A conveyor bed is held at its distance from a neighbouring frame by two ties under it. Each tie also takes the push of an air cylinder.

Datum: y from the bed's centre line toward the frame, z from the floor.

- Frame: underside of a beam at z 410, with M8 threads at y 620 and 680. The beam's outer face is at y 700.
- Bed: underside at z 500. Two hanger plates, 80 mm apart, take an M10 bolt at y −245, z 370.
- Cylinder foot: lies against one side, with M8 threads at y 290 and 360, z 370. The M10 end of its pin stands out 6 mm toward the tie at y 325.
- The cylinder pushes down with 1,180 N, 85 mm beside the tie's middle.
- 50 a year, dusty hall.

Hangers and beam leave room for an 80 mm square section on z 370. I saw it from 6063-T6 profile, 975 mm long, from y −275 to the beam's outer face, and drill it.

The screws cross the full 80 mm, and a thin box would be squeezed by them. This profile has a solid cross, 14 mm thick, in its middle, and every hole runs through it: 9 mm for the M8 screws, 11 mm for the hanger bolt. Another 11 mm hole at y 325 clears the end of the cylinder's pin.

Between hanger and first beam screw the span is 865 mm. The cylinder bends it by 1,180 × 570 × 295 / 865 = 229 Nm. With a section modulus of about 45,000 mm³ that is 5 MPa, and the tie gives way by about 0.1 mm. The four closed hollows around the cross take the twist of 100 Nm.

CAD program (FreeCAD, mm):

```python
"""Far tie. y runs from the bed's centre line; z = 0 is the tie's middle, 370 above the floor."""

import FreeCAD as App
import Part
from FreeCAD import Vector

CLEAR = {4: 4.5, 5: 5.5, 6: 6.6, 8: 9, 10: 11, 12: 13.5, 16: 17.5, 18: 18.5}  # clearance holes
BED_SPAN = 2800
FAR_Y = 2150
BEAM = 100
TIE_W = 80
TIE_WALL = 3
TIE_WEB = 14
TIE_END, TIE_SCREW_Y = 275, 30
HANGER_Y = 245
CLEVIS_SCREW_Y = 35
RECEIVING_RAM_Y = 2475


def both(size):
    """From half of size below the middle to half above it."""
    return (-size / 2, size / 2)


def prism(corners, span):
    """Extrudes the outline through corners (x, z) over span in y."""
    points = [Vector(x, span[0], z) for x, z in corners]
    face = Part.Face(Part.makePolygon(points + points[:1]))
    return face.extrude(Vector(0, span[1] - span[0], 0))


def holes(axis, spots, diameter, span):
    """Cylinders along x or z over span. Their spots are on the two other axes, in the order x, y, z."""
    if axis == "x":
        starts, direction = [Vector(span[0], y, z) for y, z in spots], Vector(1, 0, 0)
    else:
        starts, direction = [Vector(x, y, span[0]) for x, y in spots], Vector(0, 0, 1)
    return [Part.makeCylinder(diameter / 2, span[1] - span[0], start, direction) for start in starts]


def quartered(corners):
    """The corners in each of the four quadrants."""
    return [[((u, v), (-v, u), (-u, -v), (v, -u))[k] for u, v in corners] for k in range(4)]


def tie_section():
    """Corners of the ties' profile and of its four hollows, between which the screws pass. Its slots are plain grooves"""
    half, floor, web = TIE_W / 2, TIE_W / 2 - 7, TIE_WEB / 2
    side = [(half, -half)] + [p for v in both(half) for p in ((half, v - 4), (floor, v - 4), (floor, v + 4), (half, v + 4))]
    wing = [(floor - TIE_WALL, web), (floor - TIE_WALL, half / 2 + 7), (half - TIE_WALL, half / 2 + 7)]
    return sum(quartered(side), []), *quartered([(web, web), *wing, (half - TIE_WALL, half - TIE_WALL), *[p[::-1] for p in wing[::-1]]])


beam_y = BED_SPAN - FAR_Y
ram_y = BED_SPAN - RECEIVING_RAM_Y

span, (outside, *hollows) = (-TIE_END, beam_y + BEAM / 2), tie_section()
profile = prism(outside, span)
profile = profile.cut([prism(hollow, span) for hollow in hollows])
profile = profile.cut(
    holes("z", [(0, beam_y + y) for y in both(2 * TIE_SCREW_Y)], CLEAR[8], both(TIE_W))
    + holes("x", [(-HANGER_Y, 0), (ram_y, 0)], CLEAR[10], both(TIE_W))
    + holes("x", [(ram_y + y, 0) for y in both(2 * CLEVIS_SCREW_Y)], CLEAR[8], both(TIE_W))
)

result = profile
Part.show(result)
```
